- Cools the exhaust of a small air pump, so that solvent vapour condenses before a carbon filter with a sump.
- Mounted flat on a vertical steel bulkhead in a fan-ventilated bay.
- Two 8 mm P-clips hold it, by M4 screws one above the other, 80 apart. A clip holds its tube 12 below its screw.
- Seen through the bulkhead from its far side, the exhaust hose arrives at the upper right; the hose to the filter leaves at the lower left. Both fit 8 mm tube.
- Room: 280 wide, 120 high, 60 deep.
- Up to 10 L/min of air at slight pressure, with formalin, ethanol and xylene vapour.
- The flow must not be throttled.
- 400 a year.

Vapour condenses only on a wall colder than its dew point, and it must pass that wall for long enough, so I want length in a flat space and no joints that could leak. The wall gets no colder than the fans' air; what is still vapour at that temperature goes on to the carbon filter. One 8 x 6 tube of 316 is bent into three level runs, 40 apart. The total is 220 + 200 + 220 plus two half circles of R20, about 766 mm, with some 190 cm² of outside surface in the fans' air.

Three runs put the inlet at the upper right and the outlet at the lower left, as the hoses ask. The top and bottom runs lie 80 apart, where the clips hold them. R20 is two and a half tube diameters, which bends without a collapsed wall. At 10 L/min the air moves at 6 m/s in the 6 mm bore.

The runs have no fall, so the air must sweep the condensate along to the sump. That is to be tested.

The part in FreeCAD (millimetres):

```python
"""Condenser."""

import FreeCAD as App
import Part
from FreeCAD import Vector

PIPE_D, PIPE_BORE = 8, 6
COIL_L = 240
COIL_R = 20

straight = COIL_L / 2 - COIL_R

start = Vector(COIL_L / 2, 0, 0)
p1 = Vector(-straight, 0, 0)
p2 = Vector(-straight, 0, -2 * COIL_R)
p3 = Vector(straight, 0, -2 * COIL_R)
p4 = Vector(straight, 0, -4 * COIL_R)
end = Vector(-COIL_L / 2, 0, -4 * COIL_R)

path = Part.Wire([
    Part.LineSegment(start, p1).toShape(),
    Part.Arc(p1, Vector(-straight - COIL_R, 0, -COIL_R), p2).toShape(),
    Part.LineSegment(p2, p3).toShape(),
    Part.Arc(p3, Vector(straight + COIL_R, 0, -3 * COIL_R), p4).toShape(),
    Part.LineSegment(p4, end).toShape(),
])


def sweep_circle(radius):
    profile = Part.Wire([Part.Circle(start, Vector(1, 0, 0), radius).toShape()])
    return path.makePipeShell([profile], True, False)


coil = sweep_circle(PIPE_D / 2).cut(sweep_circle(PIPE_BORE / 2))

result = coil
Part.show(result)
```
